- Anchors a crawler's tether link to the chassis. The link must swing from level to upright, and come off by hand.
- Chassis: flat rear face with four M4 threads, 9.2 mm deep, 12.5 mm to each side of the link's axis and 10 mm above and below it.
- Link: 12 mm thick, 16 mm high, with an 8 mm hole and an end of 8 mm radius round it.
- Pivot pin: 8 mm across, 52 mm under its head, with a groove 5 mm across and 4.4 mm wide centred 21 mm from the middle. An M6 index plunger locks in it.
- The tether head begins 22 mm behind the pivot.
- Pull: 1,000 N, in any direction from level to upright.
- Sewage, grit and knocks. One per crawler, 150 a year.

An upright pull is worse than a level one, because it tries to peel the block off the chassis. The pivot is 28 mm behind the face, so 1,000 N gives 28 N m and about 510 N in each lower screw. A slanting pull adds part of the level pull's 250 N a screw and peaks at √(510² + 250²) = 570 N, well within an M4.

The block is a clevis milled from 6061, 42 x 52 x 32 mm. Its slot gives the link 0.15 mm on each side and ends 8.3 mm ahead of the pivot, so the link can stand upright. The M4 heads lie 30 mm deep in counterbores, with 12 mm of metal under them.

An 8 mm cross hole takes the pivot pin. From above, an M6 hole meets it 21 mm from the middle, where the plunger drops into the pin's groove. A 4 mm cross hole below takes a rest pin that holds the link level. It crosses the lower counterbores, so that pin goes in after the screws.

The model, in build123d:

```python
"""Tail block. x runs rearward, with the chassis's rear face at 184 and the pivot at 212; y and z count from the level link's axis, z upward."""

import math
from build123d import *

SIDES = (-1, 1)
CUT = Mode.SUBTRACT
UP = (0, 0, 1)
DOWN = (0, 0, -1)
FRONT = (-1, 0, 0)
REAR = (1, 0, 0)
RIGHT = (0, 1, 0)
CLEAR = {1.6: 1.8, 2: 2.4, 2.5: 2.9, 3: 3.4, 4: 4.5, 5: 5.5, 6: 6.6}
CHASSIS_X = 184
PIN_D = 8
TAIL_BLOCK_X = (CHASSIS_X, 226)
TAIL_BLOCK_Y = 26
TAIL_PIVOT_X = 212
LINK_T, LINK_H, TAIL_REST, TAIL_KNOB_Y = 12, 16, (221.5, -10), -21
TAIL_SCREWS = [(e * 12.5, s * 10) for e in SIDES for s in SIDES]


def at(point, way=UP, x_dir=None):
    """A place whose z axis points that way."""
    return Plane(point, x_dir or (RIGHT if abs(way[0]) > 0.99 else REAR), way).location


def rect(u0, u1, v0, v1, radius=0, grow=0):
    with BuildSketch() as sketch:
        with Locations(((u0 + u1) / 2, (v0 + v1) / 2)):
            size = abs(u1 - u0) + 2 * grow, abs(v1 - v0) + 2 * grow
            RectangleRounded(*size, radius + grow) if radius else Rectangle(*size)
    return sketch.sketch


def outline(*corners):
    """A polygon of (u, v) corners; a third number rounds the corner."""
    with BuildSketch() as sketch:
        Polygon(*[c[:2] for c in corners], align=None)
        for u, v, radius in (c for c in corners if len(c) > 2):
            fillet(sketch.vertices().sort_by_distance((u, v, 0))[0], radius)
    return sketch.sketch


def plane_at(axis, height):
    """Sketches are drawn in (y, z) across X, (x, z) across Y and (x, y) across Z."""
    return {"X": Plane.YZ.offset(height), "Y": Plane.XZ.offset(-height), "Z": Plane.XY.offset(height)}[axis]


def pad(sketch, axis, start, end, mode=Mode.ADD):
    way = Vector({"X": REAR, "Y": RIGHT, "Z": UP}[axis]) * math.copysign(1, end - start)
    extrude(plane_at(axis, start) * sketch, abs(end - start), way, mode=mode)


def pocket(sketch, axis, start, end):
    pad(sketch, axis, start, end, CUT)


def half_section(profile):
    """A sketch from (diameter, length) corners; a third number chamfers the corner."""
    points, corners = [Vector(c[0] / 2, c[1]) for c in profile], []
    for k, (point, corner) in enumerate(zip(points, profile)):
        neighbours = points[k - 1], points[(k + 1) % len(points)]
        corners += [point + (n - point).normalized() * corner[2] for n in neighbours] if len(corner) > 2 else [point]
    return outline(*[(p.X, p.Y) for p in corners])


def turned(*profile, axis="Z", mode=Mode.ADD):
    plane = {"Z": Plane.XZ, "X": Plane.YX, "Y": Plane.XY}[axis]
    revolve(plane * half_section(profile), getattr(Axis, axis), mode=mode)


def bore(points, way, *profile):
    """Holes of a (diameter, depth) profile, which go in that way from the points."""
    with BuildPart() as tool:
        turned((0, 0), *profile)
    add([at(p, way) * tool.part for p in points], mode=CUT)


def drill_point(d, depth):
    return (d, depth), (0, depth + d / 2 / math.tan(math.radians(70)))


def drilled(points, way, d, depth, pointed=False):
    bore(points, way, (d, 0), *(drill_point(d, depth) if pointed else ((d, depth), (0, depth))))


def counterbored(points, way, d, head_depth, depth):
    head = {1.6: 3.3, 2: 4.2, 2.5: 5, 3: 6, 4: 8, 5: 9.5}[d]
    bore(points, way, (head, 0), (head, head_depth), (CLEAR[d], head_depth), (CLEAR[d], depth), (0, depth))


front, back = TAIL_BLOCK_X
with BuildPart() as part:
    pad(rect(-TAIL_BLOCK_Y, TAIL_BLOCK_Y, -16, 16, 2), "X", front, back)
    pocket(rect(-LINK_T / 2 - 0.15, LINK_T / 2 + 0.15, -17, 17), "X", TAIL_PIVOT_X - LINK_H / 2 - 0.3, back)
    counterbored([(back, y, z) for y, z in TAIL_SCREWS], FRONT, 4, back - front - 12, back - front)
    drilled([(TAIL_PIVOT_X, -TAIL_BLOCK_Y, 0)], RIGHT, PIN_D, 2 * TAIL_BLOCK_Y)
    drilled([(TAIL_REST[0], -TAIL_BLOCK_Y, TAIL_REST[1])], RIGHT, 4, 2 * TAIL_BLOCK_Y)
    drilled([(TAIL_PIVOT_X, TAIL_KNOB_Y, 16)], DOWN, 6, 16)  # M6

result = part.part
```
